We need the left side of a CO2 incubator's cabinet. It stands on the base, behind the front frame, and is 644 mm deep and 847 mm high. Measure u inward from its outer face, d back from the frame, h up from the base.

- Insulation board starts at u 1.5.
- Base and lid have flanges at front and rear that start at u 35.
- The lid lies on top, at h 847.
- Two M8 foot screws come up through the base at u 42, d 28 and 614.
- Through the frame come M4 screws for the latch keepers (u 15 and 27, h 36 and 810) and the glass door's catch (u 26, h 454 and 488). The catch pulls forward with about 50 N, an estimate.
- The rear cover's 4.2 mm tapping screws sit at u 17, h 103, 468 and 808.

It is wiped with ethanol. The cabinet holds 230 V parts, so the panel must be earthed, through the M4 screws that clamp it to the frame. Volume is 1,500 a year.

The insulation settles the thickness: it starts 1.5 mm inside the outer face, so 1 mm sheet leaves 0.5 mm and nothing may be pressed inward to stiffen it. Stiffness comes from folding all four edges. The panel is laser-cut and bent from galvanised steel, then powder-coated. The front flange is masked around its holes, so that the M4 screws press bare metal to the frame and earth the panel.

- The front and rear flanges are 34 mm, which ends them 1 mm short of those on base and lid.
- The bottom flange is 64 mm. The foot screws stand 42 mm in, and this leaves 22 mm of sheet beyond their centres.
- The top flange, 24 mm, is a ledge for the lid.

The front and rear flanges stop 2 mm short at each end. The corners stay open, so the bends don't collide and no corner needs welding.

One millimetre holds barely one and a half turns of an M4 thread. The front holes, 5.4 mm, therefore take press-in nuts. An M8 press-in nut needs at least 1.4 mm of sheet, so the bottom holes, 10.5 mm, take M8 weld nuts (DIN 929) instead, welded on top of the flange before coating. At the rear, 3.2 mm pilot holes are enough for tapping screws.

The model, in OpenSCAD:

```openscad
// Left panel. The origin is on the floor, under the middle of the front frame's face:
// x = u - 340, y = d + 2, z = h + 22.

$fn = 96;

WIDTH = 680;
FLOOR = 20;
TOP = 870;
BACK = 646;
SIDE = WIDTH / 2;
MIDDLE = (FLOOR + TOP) / 2;
SHEET = 1;
FRAME_T = 2;
RETURN = 34;
FOOT_X = 298;
FOOT_Y = [30, 616];
PILOT = 3.2;
CLINCH_M4 = 5.4;
CLINCH_M8 = 10.5; // for the weld nut's collar
ROOM_Z = 495;
CATCH_X = -314;
CATCH_SCREWS = [-19, 15];
KEEPER_X = -319;
KEEPER_RISE = 400;
KEEPER_SCREW = [6, 13];

DECK = FLOOR + FRAME_T;
COVER_SCREWS = [for (z = [125, 490, 830]) [-323, BACK + SHEET, z]];
KEEPER_BOLTS = [
    for (i = [-1, 1], j = [-1, 1])
        [KEEPER_X + i * KEEPER_SCREW[0], 0, MIDDLE + j * (KEEPER_RISE - KEEPER_SCREW[1])]
];
CATCH_BOLTS = [for (dz = CATCH_SCREWS) [CATCH_X, 0, ROOM_Z + dz]];

deep = BACK - FRAME_T;
high = TOP - SHEET - DECK;
upright = [RETURN, high - 4 * SHEET];

function arc(centre, r, from, to, steps = 24) =
    [for (i = [0:steps]) let (a = from + (to - from) * i / steps) centre + r * [cos(a), sin(a)]];

module drill(places, d, turn = [0, 0, 0], depth = 10) {
    for (p = places)
        translate(p) rotate(turn) cylinder(d = d, h = depth, center = true);
}

// Sheet folded up at x = reach, with an inside radius of one thickness.
module folded(reach, height, t, width) {
    rotate([90, 0, 0])
        linear_extrude(height = width, center = true)
            polygon(concat(
                [[reach - t, 0]],
                arc([reach, 2 * t], 2 * t, -90, 0),
                [[reach + 2 * t, height], [reach + t, height]],
                arc([reach, 2 * t], t, 0, -90),
                [[reach - t, t]]
            ));
}

// A panel on z = 0. A flange is [height, span].
module tray(length, width, t, east, north, west, south) {
    flanges = [east, north, west, south];
    reach = [length / 2 - 2 * t, width / 2 - 2 * t];
    translate([-reach[0], -reach[1], 0])
        cube([2 * reach[0], 2 * reach[1], t]);
    for (i = [0:3])
        rotate([0, 0, 90 * i])
            folded(reach[i % 2], flanges[i][0], t, flanges[i][1]);
}

difference() {
    translate([-SIDE, FRAME_T + deep / 2, DECK + high / 2])
        rotate([90, 0, 90])
            tray(deep, high, SHEET, upright, [24, deep - 4 * SHEET], upright, [64, deep - 12]);
    drill([for (y = FOOT_Y) [-FOOT_X, y, DECK]], CLINCH_M8);
    drill(COVER_SCREWS, PILOT, [-90, 0, 0]);
    drill(concat(KEEPER_BOLTS, CATCH_BOLTS), CLINCH_M4, [90, 0, 0]);
}
```
